A 28 mm torch cable runs through the hollow input shaft of a robot's roll joint. The shaft spins at up to 2,300 rpm while the cable barely turns, so they must never touch. Depths are measured from the outer face of the joint's rear cover, inwards.

- Cover: 5 mm thick, with a round hole on the axis that will be cut to suit, and four M4 threads on a 67 mm circle.
- Spinning shaft: bore 55 mm, from 25 to 69 mm deep.
- The cable slides, and twists by up to 190° each way. It needs at least 45 mm of clear bore.
- A wire feeder stands 80 mm behind the cover's outer face. The part must come out for replacement without moving the feeder.
- Dry, warm, some dust. Yearly need: 400.

A fixed sleeve, held by the cover, separates cable and shaft. Acetal slides well against a cable sheath and does no harm if it ever brushes the shaft. Turned from tube, it needs no mould.

- Outside 53 mm: 1 mm of air all round inside the 55 mm shaft.
- Bore 50 mm: a wall of 1.5 mm, enough for a sleeve that carries only the cable's touch, and more room than the cable asks for.
- Depth 70 mm: it passes the end of the spinning shaft by 1 mm, so the cable can't rub on that shaft's edge.
- Flange 80 mm across and 5 mm thick, with four 4.5 mm holes for the cover's threads.

The overall length is 75 mm. Drawn straight back, the sleeve leaves the cover with 5 mm to spare before the feeder, which is why it goes no deeper.

CAD program (FreeCAD, mm):

```python
"""J4 liner."""

import math
import FreeCAD as App
import Part
from FreeCAD import Vector

LEAD = 0.5  # lead-in chamfer of bores and shaft ends
CLEAR = {3: 3.4, 4: 4.5, 5: 5.5, 6: 6.6, 8: 9, 10: 11, 12: 13.5}


def polar(r, angle, centre=(0, 0)):
    return (centre[0] + r * math.cos(math.radians(angle)), centre[1] + r * math.sin(math.radians(angle)))


def ring(pcd, count, start=0, centre=(0, 0)):
    return [polar(pcd / 2, start + 360 * k / count, centre) for k in range(count)]


J4_GEAR_BORE = 55  # the large-bore type of hollow welding wrists

# it lines the fast input shaft, and comes out short of the feeder
flange_r = 80 / 2
sleeve_r = (J4_GEAR_BORE - 2) / 2
bore_r = 50 / 2
bottom, shoulder, top = -5, 0, 70
J4_LINER_SPOTS = ring(67, 4, 45)

# (radius, z) along turned steps, with a chamfer on each outer corner
outside = [
    (flange_r - LEAD, bottom),
    (flange_r, bottom + LEAD),
    (flange_r, shoulder - LEAD),
    (flange_r - LEAD, shoulder),
    (sleeve_r, shoulder),
    (sleeve_r, top - LEAD),
    (sleeve_r - LEAD, top),
]
inside = [
    (bore_r + LEAD, bottom),
    (bore_r, bottom + LEAD),
    (bore_r, top - LEAD),
    (bore_r + LEAD, top),
]
points = [Vector(r, 0, z) for r, z in outside + inside[::-1]]
profile = Part.Face(Part.makePolygon(points + points[:1]))
piece = profile.revolve(Vector(0, 0, 0), Vector(0, 0, 1), 360)

holes = [Part.makeCylinder(CLEAR[4] / 2, 1 - bottom + 0.1, Vector(x, y, bottom - 0.1)) for x, y in J4_LINER_SPOTS]
piece = piece.cut(holes)

result = piece
Part.show(result)
```
